Last gear of a ride-on car's drive: it takes torque from a pinion and turns the road wheel. Heights in mm from the shoulder it rests on.

- Bearing: a greased PP sleeve on the axle line, 23.0 at height 0 tapering to 22.6 at 20.6, where it ends.
- Pinion: nylon, 8 teeth, module 2, 25 degrees, shift +0.4, at 39 centres, height 0 to 16.2. Its teeth thicken downward by 0.6 degrees a side. Ratio 3.875:1.
- Wheel hub: 57 across, 14 long, six grooves of 10 radius centred on a 69 circle. It enters from above, down to 20.6.
- Cover: a round wall of 35.2 radius at height 21.2, opening downward by 1 degree, can steady the gear. A fixed ring with a 64.4 hole lies above 21.2.
- Torque 1.5 N m running, 11 N m for seconds, both ways, at about 100 rpm.
- 300,000 a year.

Wheel and coupling are one acetal moulding, so the 11 N m crosses no joint between them. Acetal also runs well against the nylon pinion and the PP sleeve.

The ratio asks for 31 teeth. Shifting them inward by 0.4 modules keeps the 39 mm centres, and at stall they carry 11 / 0.031 = 355 N. They taper against the pinion's draft, so they bear over their full width. Eighteen ribs of 1.2 mm tie the toothed rim to the hub and keep the sections thin.

The teeth run up into a 2.2 mm flange, 70 mm across. Its edge runs in the cover's wall with 0.5 mm of play and stops the gear from leaning away from the pinion. Two flats, 68.8 mm apart, keep the gate scars off that running edge.

Above it, a cup with 2 mm walls measures 58 mm inside. Six lobes, 50 mm apart across the cup, fill the hub's grooves with a little play.

The part in CadQuery (millimetres):

```python
"""Output gear. The last wheel and the cup, as one moulding. The shoulder it rests on, height 0 in the brief, lies at z = 21.4 here."""

import math
import cadquery as cq


class Teeth:
    def __init__(self, count, module, pressure_angle, shift, addendum, dedendum, thinning, draft=0):
        self.count = count
        self.module = module
        self.pressure_angle = pressure_angle
        self.shift = shift  # profile shift, in modules
        self.addendum = addendum  # in modules
        self.dedendum = dedendum  # in modules; the tip clearance allows for moulded centres and for nylon's swell
        self.thinning = thinning  # of each tooth at the pitch circle, for backlash
        self.draft = draft  # on moulded teeth over 8 mm long; each wheel tapers against its pinion, so that they bear over their whole width

    @property
    def pitch_r(self):
        return self.module * self.count / 2

    @property
    def tip_r(self):
        return self.pitch_r + self.module * (self.shift + self.addendum)

    @property
    def root_r(self):
        return self.pitch_r + self.module * (self.shift - self.dedendum)


OUTPUT_WHEEL = Teeth(31, 2, 25, -0.4, 1, 1.1, 0.3, 0.6)
END_FLOAT, LEVEL_GAP = 0.6, 1  # of each gear, and between two wheels
FIRST_WHEEL_Z, FIRST_WHEEL_W = 3.4, 6
SECOND_WHEEL_Z, SECOND_WHEEL_W = FIRST_WHEEL_Z + FIRST_WHEEL_W + LEVEL_GAP, 10
OUTPUT_WHEEL_Z, OUTPUT_MESH_W = SECOND_WHEEL_Z + SECOND_WHEEL_W + LEVEL_GAP, 16.2
WEB = 2.2
OUTPUT_RIM = 2.8  # under the roots of the output wheel, which has its web at one end
GEAR_RIB = 1.2
OUTPUT_RIBS = 18
WALL = 2.4
DRAFT, FINE_DRAFT = 1, 0.6
LEAD_IN = 0.4
SMALL_R = 0.5
ROOT_R = 0.6
FACE_Z = 41  # flat face of the cover
RING_Z = FACE_Z + 4
JOURNAL_D = 22.6
JOURNAL_PLAY = 0.3
PEDESTAL_D = 27.4  # the foot of the journal, and the hub that stands on it
CUP_D, CUP_WALL, CUP_TOP = 62, 2, RING_Z + 12
LOBES, LOBE_R, LOBE_AT, LOBE_BLEND = 6, 7.5, 34.5, 3
FLOOR_Z = RING_Z - WALL - END_FLOAT
FLANGE_D = 70  # its edge runs in the cover's drum with 0.5 of play, beside the pin that the pinion turns on, and keeps the last stage in mesh
FLANGE_FLATS = 68.8  # across two flats, on which the gate scars lie clear of the drum


def lean(height, angle=DRAFT):
    """How far a drafted wall moves over that height."""
    return height * math.tan(math.radians(angle))


def polar(radius, angle):
    return radius * math.cos(angle), radius * math.sin(angle)


def post(d, z, to, draft=DRAFT):
    """A round boss or hole: d across at height z, and widening by its draft toward the height `to`."""
    height = abs(to - z)
    radii = (d / 2, d / 2 + lean(height, draft))
    low_r, high_r = radii if to > z else radii[::-1]
    return cq.Workplane(obj=cq.Solid.makeCone(low_r, high_r, height, cq.Vector(0, 0, min(z, to))))


def tapered(near, far, z, to, radius=0.0):
    """A body with straight walls from the sketch `near` at height z to the sketch `far` at height `to`; radius rounds the far edges."""
    body = (
        cq.Workplane(origin=(0, 0, z))
        .placeSketch(near, far.moved(cq.Location(cq.Vector(0, 0, to - z))))
        .loft(ruled=True)
    )
    return body.faces(">Z" if to > z else "<Z").edges().fillet(radius) if radius else body


def mouth(d, z, way):
    """The lead-in of a hole that opens at height z, upward (1) or downward (-1)."""
    return post(d, z - way * LEAD_IN, z, 45)


def gear_outline(teeth, z, grow=0.0):
    """Involute teeth with round roots at height z, one of them along +x; grow moves the outline outward for draft."""
    alpha = math.radians(teeth.pressure_angle)
    base_r, step = teeth.pitch_r * math.cos(alpha), 2 * math.pi / teeth.count
    thickness = teeth.module * (math.pi / 2 + 2 * teeth.shift * math.tan(alpha)) - teeth.thinning
    half = thickness / (2 * teeth.pitch_r) + math.tan(alpha) - alpha + grow / base_r
    root_r, tip_r, gap = teeth.root_r + grow, teeth.tip_r + grow, step / 2 - half
    # each flank begins where one round root touches it, or just over the base circle if the root lies deeper
    first = min((k / 1000 for k in range(60, 1000)), key=lambda t: abs(base_r * (t + math.tan(math.pi / 4 - (t + gap) / 2)) - root_r))
    last = math.sqrt((tip_r / base_r) ** 2 - 1)
    rolls = [first + (last - first) * math.sqrt(k / 4) for k in range(5)]
    flank = [(base_r * math.hypot(1, t), half - t + math.atan(t)) for t in rolls]
    outline = cq.Workplane(origin=(0, 0, z)).moveTo(*polar(flank[0][0], -flank[0][1]))
    for at in (k * step for k in range(teeth.count)):
        rise, fall = [polar(r, at - a) for r, a in flank], [polar(r, at + a) for r, a in flank[::-1]]
        outline = (
            outline.spline(rise[1:], includeCurrent=True)
            .threePointArc(polar(tip_r, at), fall[0])
            .spline(fall[1:], includeCurrent=True)
            .threePointArc(polar(root_r, at + step / 2), polar(flank[0][0], at + step - flank[0][1]))
        )
    return outline.close().val()


def drafted_teeth(teeth, z0, z1, true_z, way):
    """Teeth from z0 to z1, true to size at true_z, that widen upward (1) or downward (-1)."""
    ends = [gear_outline(teeth, z, way * lean(z - true_z, teeth.draft)) for z in (z0, z1)]
    return cq.Workplane(obj=cq.Solid.makeLoft(ends, True))


def pocket_outline(outer_r, hub_d, ribs, inset=0.0):
    """One pocket between the hub, the rim and two radial ribs, the first of them along +x."""
    half = math.pi / ribs
    x, y = polar((GEAR_RIB / 2 + inset) / math.sin(half), half)
    dx, dy = polar(2 * outer_r, 2 * half)
    return (
        cq.Sketch()
        .circle(outer_r - inset)
        .circle(hub_d / 2 + inset, mode="s")
        .polygon([(x, y), (x + 2 * outer_r, y), (x + dx, y + dy), (x, y)], mode="i")
        .reset()
        .vertices()
        .fillet(2 * ROOT_R - inset)
        .reset()
    )


def wheel_pockets(teeth, face_z, web_z, hub_d, ribs, rim):
    """The coring of one side of a wheel, from its face to its web, round a hub and between radial ribs."""
    outer_r, inset = teeth.root_r - rim, lean(abs(web_z - face_z), FINE_DRAFT)
    near, far = pocket_outline(outer_r, hub_d, ribs), pocket_outline(outer_r, hub_d, ribs, inset)
    pocket = tapered(near, far, face_z, web_z, ROOT_R)
    return cq.Workplane().polarArray(0, 0, 360, ribs).eachpoint(pocket.val())


def cup_outline(inset=0.0):
    """The wavy outline of the cup, inset from its outside at the rim."""
    return (
        cq.Sketch()
        .circle(CUP_D / 2 - inset)
        .parray(LOBE_AT, 0, 360, LOBES)
        .circle(LOBE_R + inset, mode="s")
        .reset()
        .vertices()
        .fillet(LOBE_BLEND - inset)
        .reset()
    )


depth, under, bore = CUP_TOP - FLOOR_Z, FLOOR_Z - WEB, JOURNAL_D + JOURNAL_PLAY
cup_lean = lean(depth, FINE_DRAFT)

# flange, which runs in the cover's drum and under its ring, with the drum's taper and a lead-in
flats = tapered(
    cq.Sketch().rect(FLANGE_FLATS, 2 * FLANGE_D),
    cq.Sketch().rect(FLANGE_FLATS - 2 * lean(WEB), 2 * FLANGE_D),
    under,
    FLOOR_Z,
)
gear = post(FLANGE_D - 2 * lean(WEB), FLOOR_Z, under).intersect(flats)
gear = gear.edges(">Z").chamfer(LEAD_IN)

# cup with six lobes
gear = gear.union(tapered(cup_outline(-cup_lean), cup_outline(), FLOOR_Z, CUP_TOP))
gear = gear.cut(tapered(cup_outline(CUP_WALL), cup_outline(CUP_WALL + cup_lean), CUP_TOP, FLOOR_Z, ROOT_R))
gear = gear.edges(">Z").fillet(SMALL_R)

# teeth, on a rim that ribs tie to the hub
gear = gear.union(drafted_teeth(OUTPUT_WHEEL, OUTPUT_WHEEL_Z, under, OUTPUT_WHEEL_Z + OUTPUT_MESH_W / 2, 1))
gear = gear.cut(wheel_pockets(OUTPUT_WHEEL, OUTPUT_WHEEL_Z, under, PEDESTAL_D, OUTPUT_RIBS, OUTPUT_RIM))

# bore, with the taper of the journal
gear = gear.cut(post(bore, FLOOR_Z, OUTPUT_WHEEL_Z, FINE_DRAFT))
gear = gear.cut(mouth(bore + 2 * lean(FLOOR_Z - OUTPUT_WHEEL_Z - 2 * LEAD_IN, FINE_DRAFT), OUTPUT_WHEEL_Z, -1))

result = gear
```
